The back of our vacuum oven's heated chamber needs insulation. The chamber runs at up to 200 °C, though its walls may reach 245 °C, and the whole oven should lose no more than some 250 W.

Datum: the chamber's axis, x to the right as seen from the front, and the rear edges of two upright ribs at x = ±52 mm, on which the insulation rests. Round it lies a soft blanket, held by a steel band, with an opening of 355.3 x 330.3 mm and 52.7 mm corners. No gap may stay open there.

Three tubes, 20 mm in diameter, come through at (-122, -74), (-122, 114) and (0, 114). Their ends, 23 mm behind the ribs' edges, take fittings of 19 mm across flats. Wires come out at (-152, 140) and (26, 154), already connected at the chamber when the insulation goes on. Service staff must reach a reset button at (-18, 154), in front of the insulation, without taking it off.

Yearly need: 2,000.

I make this a mat of needled glass-fibre felt without binder, which stands the heat and can be bent by hand. It is cut in one piece with a steel-rule die, as a laser would melt the fibres into a hard edge.

It is 20 mm thick. With 0.05 W/mK and 150 K across it, 0.05 x 0.117 x 150 / 0.02 = 44 W would pass, a fair share of the 250 W. The tubes' ends still stand 3 mm clear of it, so the fittings seat on metal.

The outline is 1 mm larger than the blanket's opening all round, 357.3 x 332.3 mm. The banded blanket squeezes it, which closes the joint, also at the wires' slits, and holds the mat without fasteners.

The tubes pass through 21 mm holes. The wires lie in two slits, open at the rim, so that the mat goes on without threading them and can fold back past them. Notches 13 mm wide would miss the need for a joint without gaps: the cable at (26, 154) is only 3 mm thick, so some 10 mm of its notch's width would stay open. A slit is a plain cut of the die, which takes no felt away; the model shows it 0.2 mm wide. It reaches 6.5 mm inward past the wires' place, so that several wires lie in line and part the soft felt by the thickness of one. Between them and the blanket, the felt closes again. Above the upper tubes the felt is uncut except for these slits, so the top edge folds back to show the reset button.

The model, in CadQuery:

```python
"""Back mat. Lies on the back ribs, squeezed in the blanket's end. Its upper edge folds back from the reset button.
x and z run from the chamber's axis, z upward; y runs toward the back, and the ribs' rear edges lie at y = 320.9."""

import math
import cadquery as cq

GA12 = 2.66
PLATE = 4.76
RIM = 6
SEAM = 1.5
PANEL_X = (RIM + SEAM, 138.5)
PANEL_MID = sum(PANEL_X) / 2
AXIS_Z = 235
ROOM_W, ROOM_H, ROOM_D, ROOM_R = 300, 275, 300, 25
WALL = GA12
SKIN_Z = ROOM_H / 2 + WALL
GASKET_LIP = 2
MOUTH_Y = -GASKET_LIP - PLATE
ROOM_END = MOUTH_Y + ROOM_D
SKIN_END = ROOM_END + WALL
RIB_H = 25
LEAD_RISE = 11  # the heaters' wires run along the chamber's upper left corner, so far off its wall
LEAD_X, LEAD_Z = (side / 2 - ROOM_R + (ROOM_R + WALL + LEAD_RISE) * math.sin(math.radians(45)) for side in (ROOM_W, ROOM_H))
FELT = 20
FELT_SQUEEZE = 1
STUB_WAY = 21
CABLE_WAY = 13  # room along a slit for wires in line
CABLE_SLIT = 0.2  # a plain cut, which the felt closes
JACKET_END = SKIN_END + RIB_H
EAR_Z = 14
WALL_SENSOR_X = 26
GAUGE_AT = (PANEL_MID, 349)
VALVE_AT = (83, 137)
PORT_Z = 24
PUMP_STUB = (-122, VALVE_AT[1] + PORT_Z - AXIS_Z)
GAS_STUB = (-122, GAUGE_AT[1] - AXIS_Z)
PROBE_STUB = (0, GAS_STUB[1])
STUBS = [PUMP_STUB, GAS_STUB, PROBE_STUB]


def facing(y):
    """The sketch plane (x, z) at that depth; it looks toward the front."""
    return cq.Workplane("XZ", origin=(0, y, 0))


def slit(x, z, angle):
    """A slit through the felt for the wires at (x, z), open outward at that angle."""
    way = math.radians(angle)
    return (
        facing(JACKET_END)
        .center(x + RIB_H / 2 * math.cos(way), z + RIB_H / 2 * math.sin(way))
        .slot2D(RIB_H + CABLE_WAY, CABLE_SLIT, angle)
        .extrude(-FELT)
    )


offset = WALL + RIB_H + FELT_SQUEEZE

mat = (
    facing(JACKET_END)
    .rect(ROOM_W + 2 * offset, ROOM_H + 2 * offset)
    .extrude(-FELT)
    .edges("|Y")
    .fillet(ROOM_R + offset)
)
mat = mat.cut(facing(JACKET_END).pushPoints(STUBS).circle(STUB_WAY / 2).extrude(-FELT))

# the wires lie in slits of its rim
mat = mat.cut(slit(-LEAD_X, LEAD_Z, 135)).cut(slit(WALL_SENSOR_X, SKIN_Z + EAR_Z, 90))

result = mat
```
